This frame carries the driven knee of a worn walking trainer, and joins it to a length slide higher up the thigh. Datum: knee middle, x forward, y up, z outward from the leg-side face.

- Knee plates seat at z = 3. M4 screws from the leg side: (-20, 62), (36, 62), (47, 30), (17, -38). 4 mm dowels: (-9, 63), (40, 47).
- Slide guide seats at z = 20. M4: (±16.5, 253), (±16.5, 309). M6 clamp stud: (0, 294).
- Thigh cuff, leg side, M5: (0, 73.5), (0, 98.5).
- Circuit board posts, M3: (-16 and 36, 76 and 130).
- Cover screws, 2.9 mm: (55.5, 76), (-29.5, 141), (30, 140), (45, -35), (±26, 226), (±25, 280).
- Finger guard: screws (-31.5, 49), (12, -57.5); 3.1 mm pegs (-56.5, -4.5), (-29.8, -50.8).

It also closes the covers toward the leg. Peak knee torque is 18 N m, in its plane. Nothing may snag trousers. Thirty a year.

Two seats at different heights could be two plates bolted together, but one bent sheet saves the joint. I use 3 mm 5052-H32, which takes the bend: two 35° bends of 4 mm inside radius lift the upper part by 17 mm between y = 154 and 182.

The thickness comes from the leg side, where M4 countersunk heads need 2.48 mm to lie flush. Strength isn't critical. The weakest flat section, across the cover screws at y = 280, is 60 mm wide less two 3.4 mm holes, about 1,360 mm³; even the full 18 N m gives only 13 MPa there. The slope between the bends works harder, since its 35° turn part of the torque into twist: 18 × sin 35° = 10.3 N m. On 66 x 3 mm that is about 3 × 10,300 / (66 × 3²) = 52 MPa in shear, or 90 MPa equivalent, roughly half of the 190 MPa at which 5052-H32 typically yields.

The outline is laser-cut and follows the covers, broad round the knee and narrow above, so it closes them without a further part. Dowel holes are drilled in a jig and reamed to 3.98 mm for a press fit, since a laser edge isn't accurate enough. Holes for clinch nuts and board posts are drilled there too. The cut edges are brushed round, for skin and cloth, before anodising.

Six more screws could snag trousers: the four of the knee cover, up to y = 141, and the two of the finger guard. In plain holes, their pan heads would stand 2.4 mm proud on the leg side. So these holes have 90° countersinks, 6 mm wide, for countersunk 2.9 mm screws of the same lengths. That brings the heads within 0.2 mm of flush, and leaves 0.5 mm of metal at the edge beside (-31.5, 49).

The model, in CadQuery:

```python
"""Thigh frame. Carries the knee, steps outward under the slide, and closes the covers toward the leg."""

import math
import cadquery as cq

CLEAR = {3: 3.4, 4: 4.5, 5: 5.5, 6: 6.6}
SINK = {2.9: 6, 4: 8.96, 6: 13.44}
DOWEL_FIT = 0.02
CLINCH_HOLE, STANDOFF_HOLE = {5: 6.4, 6: 8.7}, 4.2
PINION_AT = (8, 52)
FRAME_T = 3
EAR = (28, 10)
EAR_POSTS = [(PINION_AT[0] + s * EAR[0], PINION_AT[1] + EAR[1]) for s in (-1, 1)]
NUT_POSTS = [(47, 30), (17, -38)]
KNEE_DOWELS, DOWEL_D = [(-9, 63), (40, 47)], 4
DRIVER_AT = (10, 103)
DRIVER_HOLES = (52, 54)
JOGGLE_Y, JOGGLE_ANGLE, JOGGLE_R, UPPER_Z = 154, 35, 4, 17
FRAME_TOP = 322
SEAM_Y = 149
COVER_HALF = 35
SHOULDER = [(42, 144.5), (59, 135.5)]
GUARD_AT = (-3, -4.5)
GUARD_R = (51, 58)
GUARD_SCREWS = [(-31.5, 49), (12, -57.5)]
GUARD_PEG_AT = (53.5, (180, 240))
KNEE_BOSSES = [(55.5, 76), (-29.5, 141), (30, 140), (45, -35)]
UPPER_BOSSES = [(s * x, y) for x, y in ((26, 226), (25, 280)) for s in (-1, 1)]
LEVER_Y = 294
GUIDE_SCREWS = [(x, y) for x in (-16.5, 16.5) for y in (253, 309)]
CUFFS = {"thigh": (66, 72, 50, 86), "calf": (53, 47, 25, -133), "ankle": (39, 44, 25, -322)}
CUFF_PITCH = 25


def polar(r, degrees, about=(0, 0)):
    return about[0] + r * math.cos(math.radians(degrees)), about[1] + r * math.sin(math.radians(degrees))


def corners(size):
    return [(x * size[0] / 2, y * size[1] / 2) for x in (-1, 1) for y in (-1, 1)]


def rounded_slab(points):
    """A tall slab about the XY plane through corners (x, y, radius)."""
    slab = cq.Workplane("XY").workplane(offset=-30).polyline([p[:2] for p in points]).close().extrude(60)
    for x, y, r in points:
        if r:
            slab = slab.edges(cq.selectors.NearestToPointSelector((x, y, 0))).fillet(r)
    return slab


def countersinks(points, size):
    """Cones for ISO 10642 heads, or for countersunk 2.9 mm tapping screws, in the underside at z = 0."""
    cone = cq.Solid.makeCone(SINK[size] / 2, size / 2, (SINK[size] - size) / 2)
    return cq.Workplane("XY").pushPoints(points).eachpoint(lambda loc: cone.moved(loc))


JOGGLE_RUN = (UPPER_Z - (2 * JOGGLE_R + FRAME_T) * (1 - math.cos(math.radians(JOGGLE_ANGLE)))) / math.sin(math.radians(JOGGLE_ANGLE))
FRAME_HALF = 33
CUFF_SCREWS = {size: [(0, y + s * CUFF_PITCH / 2) for s in (-1, 1)] for size, (*_, y) in CUFFS.items()}
DRIVER_POSTS = [(DRIVER_AT[0] + x, DRIVER_AT[1] + y) for x, y in corners(DRIVER_HOLES)]
GUARD_REAR, GUARD_FOOT = (v - GUARD_R[1] for v in GUARD_AT)
GUARD_PEGS = [polar(GUARD_PEG_AT[0], angle, GUARD_AT) for angle in GUARD_PEG_AT[1]]
FRAME_OUTLINE = [(-COVER_HALF, 45, 4), (GUARD_REAR, 20, 50), (GUARD_REAR, -28.5, 55), (-27, GUARD_FOOT, 55), (29, GUARD_FOOT, 35), (61, -22, 45), (SHOULDER[1][0], SHOULDER[1][1], 3), (FRAME_HALF, SEAM_Y - 1, 3),
                 (FRAME_HALF, 208, 0), (30, 268, 0), (29.5, FRAME_TOP, 3), (-29.5, FRAME_TOP, 3), (-30, 268, 0), (-FRAME_HALF, 208, 0), (-FRAME_HALF, SEAM_Y + 1, 0), (-COVER_HALF, SEAM_Y - 3, 0)]


def frame_sheet():
    """The thigh frame's bent section from end to end."""
    across = math.sin(math.radians(JOGGLE_ANGLE))
    up = 1 - math.cos(math.radians(JOGGLE_ANGLE))
    inner, outer = JOGGLE_R, JOGGLE_R + FRAME_T
    return (
        cq.Workplane("YZ", origin=(-100, 0, 0))
        .moveTo(-JOGGLE_Y, 0)
        .lineTo(JOGGLE_Y, 0)
        .tangentArcPoint((outer * across, outer * up))
        .polarLine(JOGGLE_RUN, JOGGLE_ANGLE)
        .tangentArcPoint((inner * across, inner * up))
        .line(150, 0)
        .line(0, FRAME_T)
        .line(-150, 0)
        .tangentArcPoint((-outer * across, -outer * up))
        .polarLine(-JOGGLE_RUN, JOGGLE_ANGLE)
        .tangentArcPoint((-inner * across, -inner * up))
        .lineTo(-JOGGLE_Y, FRAME_T)
        .close()
        .extrude(200)
    )


result = (
    frame_sheet()
    .intersect(rounded_slab(FRAME_OUTLINE))
    .copyWorkplane(cq.Workplane("XY", origin=(0, 0, 40)))
    .pushPoints(EAR_POSTS + NUT_POSTS + GUIDE_SCREWS)
    .hole(CLEAR[4])
    .cut(countersinks(EAR_POSTS + NUT_POSTS, 4))
    .pushPoints(KNEE_DOWELS)
    .hole(DOWEL_D - DOWEL_FIT)
    .pushPoints(KNEE_BOSSES + UPPER_BOSSES + GUARD_SCREWS + GUARD_PEGS)
    .hole(CLEAR[3])
    .cut(countersinks(KNEE_BOSSES + GUARD_SCREWS, 2.9))  # pan heads would snag trousers here
    .pushPoints(CUFF_SCREWS["thigh"])
    .hole(CLINCH_HOLE[5])
    .pushPoints(DRIVER_POSTS)
    .hole(STANDOFF_HOLE)
    .pushPoints([(0, LEVER_Y)])
    .hole(CLINCH_HOLE[6])
)
```
